Behind a rover's battery row sit two motor drivers under a hood. They share a removable base on the tail of the battery tray, and the batteries leave the rover that way. x runs rearward from the rover's middle, y across.

- Tray: 3 mm floor, flat to y = ±129, ending at x = 490. It has 5.5 mm holes at (356, ±105) and (436, ±105), reached from below.
- Drivers: M4 screws at (319, ±50) and (473, ±50), through ears 3.5 mm thick.
- Hood: M4 screws at (328, ±113) and (464, ±113), through ears 4 mm thick.
- An aluminium stop bar, 220 long and 30 high, lies on the tray from x = 273 to 288. It belongs to this base and comes away with it.
- The 44 kg battery row pushes the bar with up to 860 N.

The base must lift out as one unit with everything screwed to it, so it is a plain plate with threads and no loose nuts. I laser-cut it from 8 mm 6061, then drill and tap it in a jig. The stop bar is welded to its front edge.

The thickness comes from the screws below. An M5 × 10 passes the 3 mm tray and has 7 mm of thread, and it ends inside the plate. Those four screws also take the batteries' push: 860 / 4 = 215 N each.

The plate runs from x = 288, where the bar ends, to 486, just short of the tray's end. It is 242 mm wide. That keeps 6 mm of metal outside the hood's screws and stays clear of the tray's bends.

The part in CadQuery (millimetres):

```python
"""Driver shelf. Carries the rear drivers, their hood and the rear battery stop, and comes off with them to let the batteries out"""

import cadquery as cq

BATTERY, BATTERY_GAP = (129, 254, 210), 6
BATTERY_STOP = (15, 30, 220)
BATTERY_X = [k * (BATTERY[0] + BATTERY_GAP) for k in (-1.5, -0.5, 0.5, 1.5)]
PACK_END = BATTERY_X[-1] + BATTERY[0] / 2 + BATTERY_GAP
DRIVER = (140, 92, 42)
DRIVER_Y = 50
HOOD, HOOD_X, HOOD_EAR, SHELF_T = (210, 180, 142), 396, 113, 8
EAR = 7

REAR_DRIVER_SCREWS = [(HOOD_X + a * (DRIVER[0] / 2 + EAR), b * DRIVER_Y) for a in (-1, 1) for b in (-1, 1)]
HOOD_EARS = [(a * HOOD_EAR, b * 68) for a in (-1, 1) for b in (-1, 1)]
HOOD_SCREWS = [(HOOD_X + y, x) for x, y in HOOD_EARS]
SHELF_SCREWS = [(HOOD_X + a * 40, b * 105) for a in (-1, 1) for b in (-1, 1)]

front = PACK_END + BATTERY_STOP[0]
back = HOOD_X + HOOD[1] / 2

result = (
    cq.Workplane("XY", origin=(front, 0, 0))
    .box(back - front, 2 * (HOOD_EAR + 8), SHELF_T, centered=(False, True, False))
    .edges("|Z")
    .fillet(6)
    .faces(">Z")
    .workplane(origin=(0, 0, 0))
    .pushPoints(REAR_DRIVER_SCREWS + HOOD_SCREWS)
    .hole(4)
    .faces(">Z")
    .workplane(origin=(0, 0, 0))
    .pushPoints(SHELF_SCREWS)
    .hole(5)
)
```
